Inside a small robot, a 102 g lithium-ion pack, 68 x 37 x 19 mm, needs a floor that won't feed a flame and that also holds down a loudspeaker underneath. Taking the centre of the supporting plane as datum, with y to the rear, the floor rests on four posts at (±41.5, ±13), and 2.9 mm screws pass down through it from a cage that clamps the pack; the speaker's back lies 2 mm below the datum, centred at y -9, and is pressed by a 24 mm square foam pad, 3 mm thick when free. The pack's underside may be at most 5 mm above the datum, the room, centred on the datum, is 100 x 43 mm, and 20,000 are needed a year.

Two faces matter: one for the pack, and one low enough to squeeze the foam. Flame-retardant ABS, injection moulded, gives both in one thin piece.

The tray is 92 x 42 mm and 4 mm high. Most of it is a 2 mm plate at the top, stiffened by a 1.6 mm rim under its edge, so the pack lies flat and little plastic is used. Over the speaker the floor is sunk to the bottom, again 2 mm thick, in a patch just wider than the pad. That face lies at the datum, so the 3 mm foam is squeezed to 2 mm and holds the speaker without a screw.

Solid bosses surround the four 3.3 mm holes and stand on the posts. The cage's screws therefore clamp through plastic in compression and don't bend the thin plate.

The model, in CadQuery:

```python
"""Battery tray. The pack's floor. It stands on four bosses, a rim stiffens it, and its sunk middle holds the speaker down by a foam pad."""

import cadquery as cq

DRAFT = 0.6
SIDES = (-1, 1)
BOSS = 6
CLEAR = 3.3
SPEAKER_Y = 42
PACK_Y = 51
PACK_TRAY = (92, 42, 4)
CAGE_HOLES = [(s * 41.5, t * 13) for s in SIDES for t in SIDES]
PAD = 24


def block(x0, x1, y0, y1, tip, root, r):
    """An upright rib or pocket with the given plan at its tip, drafted toward its root."""
    plan = cq.Sketch().rect(x1 - x0, y1 - y0).vertices().fillet(r)
    return (
        cq.Workplane("XY", origin=((x0 + x1) / 2, (y0 + y1) / 2, tip))
        .placeSketch(plan)
        .extrude(root - tip, taper=-DRAFT)
    )


x, y, high = PACK_TRAY[0] / 2, PACK_TRAY[1] / 2, PACK_TRAY[2]
half, middle = PAD / 2 + 1, SPEAKER_Y - PACK_Y

bosses = (
    cq.Workplane("XY", origin=(0, 0, -1))
    .pushPoints(CAGE_HOLES)
    .circle((BOSS + 0.6) / 2)
    .extrude(high + 1, taper=-DRAFT)
)
hollow = (
    block(1.6 - x, x - 1.6, 1.6 - y, y - 1.6, high - 2, -1, 1.5)
    .cut(bosses)
    .cut(block(-half, half, -y, middle + half, -1, high, 3))
)
tray = (
    block(-x, x, -y, y, high, 0, 3)
    .cut(hollow)
    .cut(block(1.8 - half, half - 1.8, 1.8 - y, middle + half - 1.8, 2, high + 1, 1.5))
    .cut(cq.Workplane("XY").pushPoints(CAGE_HOLES).circle(CLEAR / 2).extrude(high))
)

result = tray
```
